Please design the small cover that closes the front of a circuit breaker beside its main cover, over one end of the shaft that works the poles. We need 3,000 a year, indoors, flame class V-0.

Datum: x from the breaker's middle, y rearward from the covers' flat face, z up from the feet.

- The casing's front is at y = 57. Its left edge is at x = −193.5, and at −203 above z = 252. Its bottom is at z = 10.
- The main cover's left edge is at x = −95.5, and at −106 above z = 239. Its face runs from z = 10 to 327, and it flares 1° towards the rear.
- Three spacers, 8 mm across flats and tapped M5, end at y = 7. They stand at (x, z) = (−191, 297), (−180, 22) and (−109.5, 22).
- Shaft and bearings cross behind both covers at z = 174 to 222, and reach forward to y = 26.
- The hood above starts at z = 331. A casing ear at x = −195.8 laps the side from z = 152 to 202.

The cover is a shallow tray, 98 mm wide at any height and 110 overall, about 319 high and 57 deep, that must match its neighbour and clear a shaft running out of one side. I injection mould it in PC-ABS V0.

- The right side stays open, because shaft and bearing pass there. Its edge follows the main cover's stepped outline with a 0.8 mm seam.
- The left side steps out at the same height, so the cover follows the wider top of the casing.
- Walls are 2.5 mm with 1° of draft inside and out, so they keep their thickness to the rim.
- With one side missing the face would be limp. Four level ribs and one upright, 1.4 × 5 mm, stiffen it and stay well ahead of the bearings.
- Three cups rest on the spacers at y = 7. Their seats lie 4.5 mm deep, so an M5 pan head, 3.7 mm high, stays below the face.

The model, in build123d:

```python
"""Neutral cover. Open on the right, where it meets the front cover."""

import math
from build123d import *

def about(middle, half):
    return middle - half, middle + half


SIDES = (-1, 1)
DRAFT, DEEP_DRAFT, COVE = 1, 0.6, 1  # cove: the radius of a moulding's inside corners
CASE_BOTTOM = 10
CASE_FRONT = 57
COVER_X, COVER_HALF, COVER_WIDE, COVER_STEP, COVER_TOP, COVER_WALL = 49.5, 145, 155.5, 239, 327, 2.5
COVER_EDGE = 0.8
COVER_LEFT, COVER_RIGHT = ((COVER_X + s * COVER_WIDE, COVER_X + s * COVER_HALF) for s in SIDES)
NEUTRAL_X, SEAM, FLARE = [-x for x in COVER_RIGHT], 0.8, CASE_FRONT * math.tan(math.radians(DRAFT))
NEUTRAL_SCREWS = [(-191, 297), (-180, 22), (-109.5, 22)]
SCREW_SEAT, SPACER_Y, COVER_RIB = 4.5, 7, (1.4, 5)
CUT = Mode.SUBTRACT


def uv(p):
    return (p.real, p.imag) if isinstance(p, (complex, int, float)) else tuple(p[:2])


def rect(u, v, radius=0):
    with BuildSketch(mode=Mode.PRIVATE) as sketch:
        with Locations((sum(u) / 2, sum(v) / 2)):
            Rectangle(abs(u[1] - u[0]), abs(v[1] - v[0]))
        if radius:
            fillet(sketch.vertices(), radius)
    return sketch.sketch


def discs(d, *spots):
    with BuildSketch(mode=Mode.PRIVATE) as sketch:
        with Locations(*map(uv, spots or [0])):
            Circle(d / 2)
    return sketch.sketch


def outline(*corners):
    """A polygon; a corner's third number is its radius."""
    points = [uv(c) for c in corners]
    clockwise = sum(a[0] * b[1] - b[0] * a[1] for a, b in zip(points, points[1:] + points[:1])) < 0
    with BuildSketch(mode=Mode.PRIVATE) as sketch:
        Polygon(*(points[::-1] if clockwise else points), align=None)
        for corner in corners:
            if isinstance(corner, tuple) and len(corner) == 3:
                fillet(sketch.vertices().sort_by_distance((*corner[:2], 0))[0], corner[2])
    return sketch.sketch


def pad(sketch, axis, start, end, draft=0, mode=Mode.ADD, edge=0):
    """Extrudes a sketch along x (drawn in y, z), y (in x, z) or z (in x, y); draft narrows it towards the end, and edge rounds the end."""
    plane, sense = {"x": (Plane.YZ, 1), "y": (Plane.XZ, -1), "z": (Plane.XY, 1)}[axis]
    solid = extrude(sketch, abs(end - start), dir=(0, 0, 1), taper=draft, mode=Mode.PRIVATE)
    if edge:
        solid = Part([s.fillet(edge, s.edges().group_by(Axis.Z)[-1]) for s in solid.solids()])
    if sense * (end - start) < 0:
        solid = solid.mirror(Plane.XY)
    add([plane.offset(sense * start).location * s for s in solid.solids()], mode=mode)


def pocket(sketch, axis, start, end, draft=0, edge=0):
    pad(sketch, axis, start, end, draft, CUT, edge)


def cover_face(left, right, inset, radius=0):
    """The stepped face of a cover; left and right are (x above the step, x below it)."""
    top, bottom, step = COVER_TOP - inset, CASE_BOTTOM + inset, COVER_STEP + inset
    corners = [(left[1] + inset, bottom), (right[1] - inset, bottom), (right[1] - inset, step), (right[0] - inset, step),
               (right[0] - inset, top), (left[0] + inset, top), (left[0] + inset, step), (left[1] + inset, step)]
    return outline(*((*corner, radius) if radius else corner for corner in corners))


def cover_room(left):
    pocket(cover_face(left, COVER_RIGHT, COVER_WALL - FLARE, COVER_WALL), "y", CASE_FRONT, COVER_WALL, DRAFT, COVE)


def screw_cups(spots):
    pad(discs(16, *spots), "y", COVER_WALL, SPACER_Y, DRAFT)
    pocket(discs(12.5, *spots), "y", 0, SCREW_SEAT, DRAFT)
    pocket(discs(5.5, *spots), "y", 0, SPACER_Y)


def cover_ribs(face, across, heights, upright=None):
    """. upright: x and the z range of a rib that crosses the level ones."""
    width, height = COVER_RIB
    ribs = sum((rect(across, about(z, width / 2)) for z in heights), rect(about(upright[0], width / 2), upright[1]) if upright else Sketch())
    pad(ribs, "y", face, face + height, DEEP_DRAFT)


with BuildPart() as cover:
    pad(cover_face(NEUTRAL_X, COVER_RIGHT, -FLARE), "y", CASE_FRONT, 0, DRAFT, edge=COVER_EDGE)
    cover_room(NEUTRAL_X)
    cover_ribs(COVER_WALL, (NEUTRAL_X[1] + 1, COVER_LEFT[1]), (60, 115, 170, 225), (-150, (CASE_BOTTOM + 1, COVER_TOP - 1)))
    pocket(cover_face(COVER_LEFT, COVER_RIGHT, -SEAM - FLARE), "y", CASE_FRONT, 0, DRAFT)
    screw_cups(NEUTRAL_SCREWS)

result = cover.part
```
